Top outer shell of a heart-shaped compact, seen and touched from outside. Positions are from its rim plane, above the hinge axis; z runs into the lid and y toward the hinge.

- Base below: heart 64.8 mm wide, lobes at y +3, tip cut back to y −54.4. The thumb lifts the lid here.
- Catch bead on the base: 8 mm long, crest at y −52.0, z 0.78, underside at 45°. It springs toward the hinge at about 12 N/mm and must hold the lid shut.
- Mirror frame, ABS, never removed: straight front at y −51.0; back wall lands at z 5.5. It carries the lid's two hinge arms, each on a pad at a lobe. It has two slots 7 × 0.8 mm at x ±15.8, y −0.6, open from z 1.3 upward, and two tabs 8.0 wide and 1.5 high that pass through the rim at the lobes.
- Glass, 50.6 × 43.9 × 1.1 mm, front face at z 4.3.
- Tooling: no lifters. Oily fingers.
- Quantity: 100,000 a year.

Since the outside is a show face, I keep the shell plain: ABS, injection moulded, 7 mm high with a 1.5 mm wall and a 6.5 mm edge radius. That puts the inner floor at 5.5 mm, where the frame and glass land. The only ribs are two keys, 7 × 1 mm, which bite 0.1 mm a side into the frame's slots and place it for welding. Two notches, 8.2 mm wide, let its tabs through the rim.

The tip runs to y −56, 1.6 mm past the base, as an edge for the thumb.

Inside the tip, a straight wall at y −51.6 carries the catch groove, 9.5 mm long for the 8 mm bead. It is 0.25 mm deep. The bead reaches 0.4 mm past the wall, so 0.15 mm of spring is left to press the lid shut, and so shallow a groove strips off the core. The plastic behind it is over 4 mm thick. A pocket from the rim would core it without a lifter, but would gather cream beside the thumb. I leave the tip solid and accept the risk of a sink mark.

The model, in FreeCAD:

```python
"""Lid shell."""

import FreeCAD as App
import Part
from FreeCAD import Vector
from math import asin, cos, degrees, pi, radians, sin, sqrt, tan

CASE = (-56, [(7, 26), (58, 35), (32, 39), (16, 76), (24, 80)], 0)
DISH = (-49.4, [(13.5, 34), (70, 13), (28, 55), (12.5, 66), (18, 85)], 4)
LID_H = 7
EDGE_R = 6.5
WALL, SEAM, BLEND = 1.5, 0.1, 0.3  # rim of the shells, gap round the inserts, edge radius
DRAFT, RIB_DRAFT = 1, 0.5  # degrees
RIB = 1
TIP_Y = -51.6
MELT = 0.3
HINGE_X = 15.8
SLOT_W = 8.1
PAD_Y = -3
TAB_H = 1.5  # the pad's tab seats in a notch in the lid's rim
KEY_Y, KEY_L = -0.6, 7  # a key in the lid is welded into each pad, places the frame and holds the arm
GROOVE_L = 9.5
GROOVE, GROOVE_H, LIP_H = 0.25, 0.4, 0.55  # shallower than the bead's reach past the wall, so that the bead presses on its slope when shut
LEAD_IN, HOLD = 35, 45  # slopes over and under the bead
FLOOR = LID_H - WALL
DISH_BACK = [(-1.1, 0.5), (-0.55, 3.4), (0.3, 4.4), (0.5, 5), (0.9, FLOOR + MELT)]  # inset and depth of the frame's back wall, whose last 0.3 mm melts in the weld


def slope(angle):
    return tan(radians(angle))


def heart(shape, inset=0, z=0, lean=0):
    """A closed outline of tangent arcs, with a rounded cleft on the centre line."""
    tip, arcs, cleft = shape
    notch = (cleft + inset if cleft else BLEND) + lean
    inset += lean  # a leaning wall widens the cleft's round as it rises
    x, y, way = 0, tip, 0
    side = []
    for i, (radius, turn) in enumerate(arcs):
        cx, cy = x - radius * sin(way), y + radius * cos(way)
        r = radius - inset
        end = way + radians(turn)
        if i == len(arcs) - 1:
            end = pi + asin(cx / (r + notch))  # where the cleft's round begins
        for angle in ((way + end) / 2, end):
            side.append((cx + r * sin(angle), cy - r * cos(angle)))
        x, y, way = cx + radius * sin(end), cy - radius * cos(end), end
    side = side[1:]  # the first arc runs across the tip
    bottom = cy + sqrt((r + notch) ** 2 - cx**2) - notch
    ring = [(0, tip + inset), *side, (0, bottom), *[(-px, py) for px, py in reversed(side)]]

    points = [Vector(px, py, z) for px, py in ring]
    edges = []
    start = points[-1]
    for middle, end in zip(points[::2], points[1::2]):
        edges.append(Part.Arc(start, middle, end).toShape())
        start = end
    return Part.Wire(edges)


def dome(height, inset=0):
    """The outside of a shell, or with an inset the room in it."""
    top, r = height - inset, EDGE_R - inset
    reach = top * slope(DRAFT) + r * slope((90 - DRAFT) / 2)  # from the rim in to the flat top
    rim = heart(CASE, inset)
    faces = [Part.Face(rim), Part.Face(heart(CASE, inset, top, reach))]

    # The drafted wall and its rounded edge turn about the centre of each arc
    for edge in rim.Edges:
        start = edge.valueAt(edge.FirstParameter)
        inward = Vector(0, 0, 1).cross(edge.tangentAt(edge.FirstParameter))
        wall, middle, end = [
            start
            + inward * (reach - r * cos(radians(angle)))
            + Vector(0, 0, top - r + r * sin(radians(angle)))
            for angle in (DRAFT, (90 + DRAFT) / 2, 90)
        ]
        profile = Part.Wire(
            [Part.LineSegment(start, wall).toShape(), Part.Arc(wall, middle, end).toShape()]
        )
        turn = degrees(edge.LastParameter - edge.FirstParameter)
        faces += profile.revolve(edge.Curve.Center, edge.Curve.Axis, turn).Faces

    skin = Part.Compound(faces)
    skin.sewShape()
    return Part.makeSolid(skin.Shells[0])


def dish(steps):
    wires = [heart(DISH, inset, depth) for inset, depth in steps]
    return Part.makeLoft(wires, True, True)


def rectangle(centre, width, length):
    x, y = width / 2, length / 2
    corners = [(-x, -y), (x, -y), (x, y), (-x, y), (-x, -y)]
    return Part.makePolygon([centre + Vector(px, py, 0) for px, py in corners])


def block_pair(centre, width, length, height, growth):
    """A block with sloping sides at each hinge."""
    block = Part.makeLoft(
        [
            rectangle(centre, width, length),
            rectangle(centre + Vector(0, 0, height), width + growth, length + growth),
        ],
        True,
        True,
    )
    return block.fuse(block.mirror(Vector(0, 0, 0), Vector(1, 0, 0)))


def bar(points, length, y=0, z=0):
    """A bar along x, centred, with its section given in y and z."""
    corners = [Vector(-length / 2, y + py, z + pz) for py, pz in points]
    return Part.Face(Part.makePolygon(corners + corners[:1])).extrude(Vector(length, 0, 0))


def notches(width, length=8):
    # The lid's rim is notched behind each arm
    centre = Vector(HINGE_X, PAD_Y + length / 2, 0)
    return block_pair(centre, width, length, TAB_H, -2 * TAB_H * slope(DRAFT))


def keys():
    """The lid's keys."""
    growth = 2 * FLOOR * slope(RIB_DRAFT)
    return block_pair(Vector(HINGE_X, KEY_Y, TAB_H), KEY_L, RIB, FLOOR, growth)


# Seat of the frame and the glass, level with the floor
seat = dish([(inset - BLEND, depth) for inset, depth in DISH_BACK[-3:]]).cut(
    Part.makeBox(100, 100, 5, Vector(-50, -75, FLOOR))
)

# The solid tip, whose wall leans toward the hinge
tip_block = bar(
    [
        (TIP_Y - slope(DRAFT), -1),
        (TIP_Y + LID_H * slope(DRAFT), LID_H),
        (TIP_Y - 10, LID_H),
        (TIP_Y - 10, -1),
    ],
    80,
)

room = seat.fuse(dome(LID_H, WALL)).cut(tip_block).cut(keys())

# Groove for the bead, and a lead-in under its lip
groove = bar(
    [(0, 0), (1, -1 / slope(HOLD)), (1, GROOVE_H + 1 / slope(LEAD_IN)), (0, GROOVE_H)],
    GROOVE_L,
    TIP_Y - GROOVE,
    LIP_H + GROOVE / slope(HOLD),
)
lead_in = bar([(-slope(LEAD_IN), -1), (1, -1), (slope(LEAD_IN), 1)], GROOVE_L, TIP_Y, BLEND)

result = dome(LID_H).cut(room).cut(notches(SLOT_W + SEAM)).cut(groove.fuse(lead_in))
result = result.removeSplitter()
Part.show(result)
```
